The left wall of a round litter machine hides a turning drum and comes off for washing. Measure from the middle of the drum's axis, y to the back. The drum's radius is 240 mm, its middle flange's 250; a paw in its 160 mm port, passing downward here, must be pushed back. The wall stands on a deck at z −163, with upright slots, 5.7 mm wide about x −186, y ±88 to ±112, for tabs that slope 42°. Above, a cover of radius 260 meets it on a plane 37.5° over level; hooks catch at x −195, y ±96, z 141, with guide blades at y ±86. A rear cover's lip, radius 233.5, sits at y 151. A latch panel fills y −74 to 12 below z −89, and carries this wall's ribs on to the deck. A 5 by 20 mm reed, which a magnet in the cover closes, sits at radius 238, 36° above level, y 116; its lead ends in contacts at x −175.5, y 122 on the deck. 50,000 yearly.

A 2.5 mm ABS shell, drawn sideways, gives the curved outside in one pull. The two foot tabs slope at 42°, so the wall slides down and in, and can't simply be pulled outward once the cover is on.

Sixteen ribs, 1.15 mm thick and mostly 11 mm apart, answer the paw. The edges of fourteen run in from the wall as a ramp and then follow the drum at 5 mm. Their middle pair stands 30 mm apart, so the flange passes between them. But the port interrupts the flange, and these fourteen don't push back a small paw or a tail in that 29 mm lane: it could catch on the deck's edge, which at radius 255 stands 2.5 mm in from the wall. So the other two ribs stand in the lane, at y ±5, and ramp in only to radius 255: a paw slides past the deck's edge, and the flange still clears by 5 mm. Both end at the latch panel's opening. The panel's designer is asked to carry them on to the deck, 1.15 mm thick, at the same y and radius; until the panel has them, the deck's edge stays bare in the lane.

At the top, shelves 1.7 mm thick take the cover's hooks, and slots beside them take its blades. These slots are closed across the sideways pull, so a core that slides in from above forms each. A groove near the rear edge holds the rear cover's lip captive.

The reed lies in a two-rib cradle. Pairs of fins lead its cable down the wall to a corner that seats the contact block, so taking the wall off also breaks the circuit. Two bosses above the opening carry the latch panel's screws.

The part in CadQuery (millimetres):

```python
"""Left side."""

import math
import cadquery as cq


def sind(angle):
    return math.sin(math.radians(angle))


def cosd(angle):
    return math.cos(math.radians(angle))


def tand(angle):
    return math.tan(math.radians(angle))


def polar(radius, angle):
    """x and z about the drum's axis; angles run counter-clockwise, seen from the front."""
    return radius * cosd(angle), radius * sind(angle)


WALL = 2.5
DRAFT, DEEP_DRAFT = 0.6, 1
PLAY = 0.2
FAR = 700
AXIS_Z = 404  # the drum's axis above the floor
SIDES = (1, -1)
BOSS = {2.2: 5, 2.9: 6.4, 3.9: 8.4}
PILOT = {2.2: 1.75, 2.9: 2.3, 3.9: 3.1}
DRUM_R = 240
DRUM_REAR = 210
BELLY_R, SHOULDER_R = 1070, 138  # the two arcs of the drum's flank
BELLY_FROM, BELLY_TO = 2, 8  # the belly's slope at the joint and at the shoulder
SHELL_R, SHELL_ARC = 260, 505
RIM_R, RIM_Y, RIM_BEVEL, RIM_ROUND = 226, -143.5, 4, 4
BACK_R, BACK_Y, BACK_LIP_R = 228, 151, 233.5  # where the rear cover's lip lies in its groove
SEAM_ANGLE = 37.5
LINE_Y = -12
LINE_W = 0.8
HOOK_Y = 96
HOOK_W = 10
HOOK_X = 194.6
SHELF_Z, SHELF_T, SHELF_X = 141.2, 1.7, 191.2  # a side shell's shelves: underside, thickness, inner edge
BLADE_Y, BLADE_X, BLADE_W, BLADE_T = 86, 195, 4, 1.5  # a blade by each hook keeps the side shell in line with the cover
FENDER_YS = [s * (15 + 11 * k) for s in SIDES for k in range(7)] + [5, -5]  # the last two are low, in the flange's lane
FENDER_T, FENDER_ANGLE = 1.15, -17  # a rib's thickness at its edge, and the angle where its ramp ends, 5 off the drum
TAB_SPANS, TAB_SLOPE, TAB_L = ((-112, -88), (88, 112)), 42, 10  # the side shells' foot tabs
PANEL_SPAN = (-74, 12)
PANEL_TOP = -89
PANEL_CORNER = 12
BRACKET_SPAN = (-57.5, -27.5)
BRACKET_X = 233.8
BRACKET_SCREWS = (-53.5, -31.5)
BRACKET_Z = -81
HOOD_Y = 116
HOOD_REED = (5, 20)
HOOD_REED_AT = (238, 144)
CONTACT_AT = (-175.5, 122)
CONTACT_SIZE = (4, 10, 3.5)
CONTACT_LIFT = 1
LEAD_Y, LEAD_R, LEAD_D, LEAD_CLIPS = 134.5, 237.7, 2, (156, 180, 204)  # that reed's twin lead
DECK_Z = 241
FOOT_Z = DECK_Z - AXIS_Z
BOWL_GAP, GROOVE_R, GROOVE_HALF = 5, 255, 12  # the deck's edge: its gap to the drum, and its groove for the flange


def outward(x, y, z):
    """A plane that faces +x, with its own x down and its y along y."""
    return cq.Plane((x, y, z), xDir=(0, 0, -1), normal=(1, 0, 0))


def inward(x, y, z):
    """A plane that faces -x, with its own x up and its y along y."""
    return cq.Plane((x, y, z), xDir=(0, 0, 1), normal=(-1, 0, 0))


def stud(plane, d, h, draft=DRAFT):
    """A drafted round, d across at the plane, that narrows toward h."""
    return cq.Workplane(obj=cq.Solid.makeCone(d / 2, d / 2 - h * tand(draft), h, plane.origin, plane.zDir))


def boss(plane, screw, h):
    """A screw boss with its mouth at the plane and its root h above."""
    return stud(plane, BOSS[screw], h, -DRAFT).cut(stud(plane, PILOT[screw], h, DRAFT * min(1, 18 / h)))


def slab(plane, w, l, h, corner=0, draft=DRAFT):
    """A drafted block, w by l at the plane, that narrows toward h."""
    lean = h * tand(draft)
    if not corner:
        return (
            cq.Workplane(plane)
            .rect(w, l)
            .workplane(offset=h)
            .rect(w - 2 * lean, l - 2 * lean)
            .loft(ruled=True)
        )
    near = cq.Sketch().rect(w, l).vertices().fillet(corner)
    far = cq.Sketch().rect(w - 2 * lean, l - 2 * lean).vertices().fillet(corner - lean)
    return cq.Workplane(plane).placeSketch(near, far.moved(cq.Location((0, 0, h)))).loft(ruled=True)


KNEE_Y = BELLY_R * (sind(BELLY_TO) - sind(BELLY_FROM))
KNEE_R = DRUM_R - BELLY_R * (cosd(BELLY_FROM) - cosd(BELLY_TO))


def drum_r(y, off=0):
    """Radius of the drum's flank at y, or of a face that stands off it."""
    if abs(y) <= KNEE_Y + off * sind(BELLY_TO):
        return DRUM_R - BELLY_R * cosd(BELLY_FROM) + math.sqrt((BELLY_R + off) ** 2 - (abs(y) + BELLY_R * sind(BELLY_FROM)) ** 2)
    return KNEE_R - SHOULDER_R * cosd(BELLY_TO) + math.sqrt((SHOULDER_R + off) ** 2 - (abs(y) - KNEE_Y + SHOULDER_R * sind(BELLY_TO)) ** 2)


def shell_r(y, off=0):
    return SHELL_R - SHELL_ARC + math.sqrt((SHELL_ARC + off) ** 2 - y * y)


def barrel(off=0):
    """The solid inside the shell's outer face, or inside one that stands off it."""
    start, middle, end = [(shell_r(y, off), y) for y in (-DRUM_REAR, 0, DRUM_REAR)]
    return (
        cq.Workplane("ZY")
        .moveTo(*start)
        .threePointArc(middle, end)
        .lineTo(0, DRUM_REAR)
        .lineTo(0, -DRUM_REAR)
        .close()
        .revolve(360, (0, 0, 0), (0, 1, 0))
    )


def shell_ring():
    """The whole shell: a barrel with a bevelled rim in front, a fine line near its middle and a groove for the rear cover."""
    front, rear, lip = RIM_Y + RIM_BEVEL, BACK_Y + 3.5, BACK_LIP_R + PLAY
    outer = [(shell_r(y), y) for y in (front, 0, rear)]
    inner = [(shell_r(y, -WALL), y) for y in (front + 2.2, 0, BACK_Y - 4.5)]
    groove = [
        (BACK_R + 2, rear + 1),
        (BACK_R + 0.4, rear + 1),
        (BACK_R + 0.4, BACK_Y + 1.9),
        (lip, BACK_Y + 1.1),
        (lip, BACK_Y - 1.1),
        (BACK_R + 1, BACK_Y - 1.8),
        (BACK_R + 1, BACK_Y - 3.2),
    ]
    outline = (
        cq.Workplane("XY")
        .moveTo(*outer[0])
        .threePointArc(outer[1], outer[2])
        .polyline(groove + [inner[2]], includeCurrent=True)
        .threePointArc(inner[1], inner[0])
        .lineTo(RIM_R, RIM_Y + 2.6)
        .lineTo(RIM_R, RIM_Y)
        .close()
        .val()
    )
    section = (
        cq.Sketch()
        .face(outline)
        .vertices(cq.selectors.NearestToPointSelector((*outer[0], 0)))
        .fillet(RIM_ROUND)
        .reset()
        .push([(shell_r(LINE_Y), LINE_Y)])
        .regularPolygon(LINE_W / 2, 4, mode="s")
        .reset()
    )
    return cq.Workplane("ZY").placeSketch(section).revolve(360, (0, 0, 0), (0, 1, 0))


def foot_x(y):
    """Where the shell's outer face stands on the deck."""
    return math.sqrt(shell_r(y) ** 2 - FOOT_Z ** 2)


def along_foot(points, ys):
    """A section, given from the shell's foot line, that runs along this line between two y."""
    ends = [cq.Wire.makePolygon([cq.Vector(foot_x(y) + x, y, FOOT_Z + z) for x, z in points], close=True) for y in ys]
    return cq.Workplane(obj=cq.Solid.makeLoft(ends, True))


def on_tab(x, z, off=0):
    """A place on a sloping tab, or one that stands square off it."""
    return x + z / tand(TAB_SLOPE) + off * sind(TAB_SLOPE), z - off * cosd(TAB_SLOPE)


TAB_OUT, TAB_IN = -0.6, -3.1
TAB = (on_tab(TAB_OUT, 0.8), on_tab(TAB_IN, 0.8), on_tab(TAB_IN, -TAB_L), on_tab(TAB_OUT, -TAB_L))


def side_zone():
    """From the deck up to the seam; the foot has a little draft."""
    rise = lambda x: FOOT_Z + (foot_x(0) - x) * tand(DRAFT)
    points = [(100, rise(100)), (300, rise(300)), (300, 300 * tand(SEAM_ANGLE)), (100, 100 * tand(SEAM_ANGLE))]
    return cq.Workplane("XZ").polyline(points).close().extrude(FAR, both=True)


def panel_zone(off, draft=-DRAFT):
    """The side latch's outline, drawn along x."""
    middle = inward(SHELL_R - 10, sum(PANEL_SPAN) / 2, PANEL_TOP - 60)
    return slab(middle, 120 + 2 * off, PANEL_SPAN[1] - PANEL_SPAN[0] + 2 * off, 80, PANEL_CORNER + off, draft)


def blade_slots():
    """Slots in a side shell's shelves for the top cover's blades."""
    return [slab(cq.Plane((BLADE_X, t * BLADE_Y, SHELF_Z - 1)), BLADE_W + 0.3, BLADE_T + 0.5, 40, 0, -0.5) for t in SIDES]


def fender(y):
    """A rib whose edge runs in from the wall as a ramp, and then on round the drum."""
    r = GROOVE_R if abs(y) < GROOVE_HALF else drum_r(y, BOWL_GAP)  # flush with the deck's edge
    half = lambda radius: FENDER_T / 2 + (radius - r) * tand(DEEP_DRAFT)
    points = [(radius, y + s * half(radius)) for radius, s in ((r - 2, 1), (r - 2, -1), (SHELL_R, -1), (SHELL_R, 1))]
    ring = cq.Workplane("ZY").polyline(points).close().revolve(360, (0, 0, 0), (0, 1, 0))
    x, z = polar(r, FENDER_ANGLE)
    zone = (
        cq.Workplane("XZ", origin=(0, y, 0))
        .moveTo(*polar(r, -45))
        .threePointArc(polar(r, (FENDER_ANGLE - 45) / 2), (x, z))
        .lineTo(x - 110 * sind(FENDER_ANGLE), z + 110 * cosd(FENDER_ANGLE))
        .lineTo(300, -200)
        .close()
        .extrude(2, both=True)
    )
    return ring.intersect(zone)


def side_shell():
    """What the two sides share, drawn as the right one."""
    bracket = slab(
        inward(SHELL_R - 10, sum(BRACKET_SPAN) / 2, BRACKET_Z - 10), 32, BRACKET_SPAN[1] - BRACKET_SPAN[0] + 1, 40, 0, -DRAFT
    )
    inside = cq.Workplane("XY")
    for y in FENDER_YS:
        inside = inside.union(fender(y))
    inside = inside.cut(bracket)
    for x, y, w in ((HOOK_X + PLAY, HOOK_Y - 1, HOOK_W + 5), (SHELF_X, BLADE_Y, BLADE_T + 4.5)):
        for t in SIDES:
            inside = inside.union(slab(outward(x, t * y, SHELF_Z + SHELF_T / 2), SHELF_T, w, 20, 0, -DRAFT))
    for y in BRACKET_SCREWS:
        inside = inside.union(boss(outward(BRACKET_X, y, BRACKET_Z), 2.9, 16))
    inside = inside.intersect(barrel(-WALL / 2))

    side = shell_ring().intersect(side_zone()).union(inside.intersect(side_zone()))
    for opening in (panel_zone(0), *blade_slots()):
        side = side.cut(opening)
    for ys in TAB_SPANS:
        side = side.union(along_foot(TAB, ys))
    return side


# a feature's tip lies on its plane, and its root in the wall
deep, length, high = CONTACT_SIZE
reed_x, reed_z = polar(*HOOD_REED_AT)
fittings = cq.Workplane("XY")
for t in SIDES:  # the reed's cradle
    fittings = fittings.union(
        slab(inward(reed_x + 1, HOOD_Y + t * HOOD_REED[1] / 4, reed_z), HOOD_REED[0] + 3, 1.5, 20, 0, -DRAFT)
    )
reed = (
    cq.Workplane("XZ", origin=(reed_x, HOOD_Y, reed_z))
    .circle(HOOD_REED[0] / 2 + 0.03)
    .extrude(HOOD_REED[1] / 2, both=True)
)
fittings = fittings.cut(reed).cut(
    slab(outward(reed_x, HOOD_Y, reed_z), HOOD_REED[0] + 0.06, HOOD_REED[1], 3, 0, -8)
)

# a corner for the contact pads
x, y, z = CONTACT_AT[0] + deep / 2, CONTACT_AT[1] - 1.5, FOOT_Z + CONTACT_LIFT + high + 0.75
fittings = fittings.union(slab(inward(x, y, z), 1.4, length + 0.1, 20, 0, -DRAFT))
fittings = fittings.union(slab(inward(x, y + 0.7 - length / 2, z - high / 2), high + 0.9, 1.4, 20, 0, -DRAFT))

for angle in LEAD_CLIPS:  # pairs of fins hold the lead
    x, z = polar(LEAD_R, angle)
    for t in SIDES:
        fittings = fittings.union(
            slab(inward(x + LEAD_D, LEAD_Y + t * (LEAD_D + 1.3) / 2, z), 6, 1.2, 12, 0, -DRAFT)
        )
fittings = fittings.intersect(barrel(-WALL / 2))

result = side_shell().mirror("YZ").union(fittings)
```
